We need the sheet for a small servo motor's stator, 160,000 a year. Sheets are stacked to 16 mm and bonded.

The stack slides into a Ø35 housing bore. A keyway there, 2.7 wide and 1.5 deep, must fix its angle, with one tooth in line with the keyway. Inside turns a rotor of Ø17.66 with ten magnet poles, at up to 5,100 rpm. Twelve coils, one on each tooth, are wound in place by a needle that enters from the bore. Each has 120 turns of 0.2 mm wire over paper 0.18 thick. Peak torque of the motor is 0.48 N m. All sizes are from the rotor's axis.

Ten poles at 5,100 rpm make 425 Hz. Common 0.5 mm M400-50A bears that for short moves at a low price. A progressive die punches slots, bore and outline from strip coated with bonding varnish.

The outside is Ø34.95, which leaves 0.05 for sliding in, and a tab 2.4 wide and 1 high enters the keyway behind a tooth. The Ø18.2 bore leaves 0.27 mm round the rotor.

The teeth are 2.3 wide with parallel sides, so the flux density stays even along them and the slot widens outward for the wire. The yoke is 1.9 thick; it carries half a tooth's flux, so it isn't the bottleneck. Each tooth ends in a shoe 0.9 thick at its middle. The mouths between the shoes are 1.5 wide to let the needle through. Slot corners have a 0.25 radius for the punch.

CAD program (CadQuery, mm):

```python
"""Stator lamination."""

import math
import cadquery as cq

TEETH, TOOTH_ANGLE = 12, 30
SHEET = 0.5
STATOR_D, YOKE_BORE, STATOR_BORE, BOND = 35, 31.2, 18.2, 0.05
TAB_W = 2.4
TAB_H = 1
TAB_ANGLE = 60
TOOTH_W = 2.3
TOOTH_ROOT = 10
SLOT_MOUTH = 1.5
PUNCH_R = 0.25


def polar(d, angle):
    return d / 2 * math.cos(math.radians(angle)), d / 2 * math.sin(math.radians(angle))


def slot():
    """One slot about the x axis: between two parallel-sided teeth, behind their shoes."""
    half = math.radians(180 / TEETH)
    mouth_y = SLOT_MOUTH / 2
    mouth_x = (TOOTH_ROOT - mouth_y * math.sin(half)) / math.cos(half)
    root_x, root_y = polar(
        2 * math.hypot(TOOTH_ROOT, TOOTH_W / 2),
        180 / TEETH - math.degrees(math.atan2(TOOTH_W / 2, TOOTH_ROOT)),
    )
    yoke_x, yoke_y = polar(YOKE_BORE, 180 / TEETH - math.degrees(math.asin(TOOTH_W / YOKE_BORE)))
    return (
        cq.Workplane("XY")
        .moveTo(TOOTH_ROOT - SLOT_MOUTH, -mouth_y)
        .lineTo(mouth_x, -mouth_y)
        .lineTo(root_x, -root_y)
        .lineTo(yoke_x, -yoke_y)
        .threePointArc((YOKE_BORE / 2, 0), (yoke_x, yoke_y))
        .lineTo(root_x, root_y)
        .lineTo(mouth_x, mouth_y)
        .lineTo(TOOTH_ROOT - SLOT_MOUTH, mouth_y)
        .close()
        .extrude(SHEET)
        .edges("|Z")
        .fillet(PUNCH_R)
    )


def stator_blank():
    tab = cq.Workplane("XY").box(STATOR_D / 2 + TAB_H, TAB_W, SHEET, centered=(False, True, False))
    return (
        cq.Workplane("XY")
        .circle((STATOR_D - BOND) / 2)
        .extrude(SHEET)
        .union(tab)
        .edges("|Z")
        .fillet(PUNCH_R)
        .rotate((0, 0, 0), (0, 0, 1), TAB_ANGLE - TOOTH_ANGLE)
    )


bore = cq.Workplane("XY").circle(STATOR_BORE / 2).extrude(SHEET)
punch = slot().val()
slots = (
    cq.Workplane("XY")
    .polarArray(0, 180 / TEETH, 360, TEETH)
    .eachpoint(lambda loc: punch.moved(loc))
)

result = stator_blank().cut(bore).cut(slots)
```
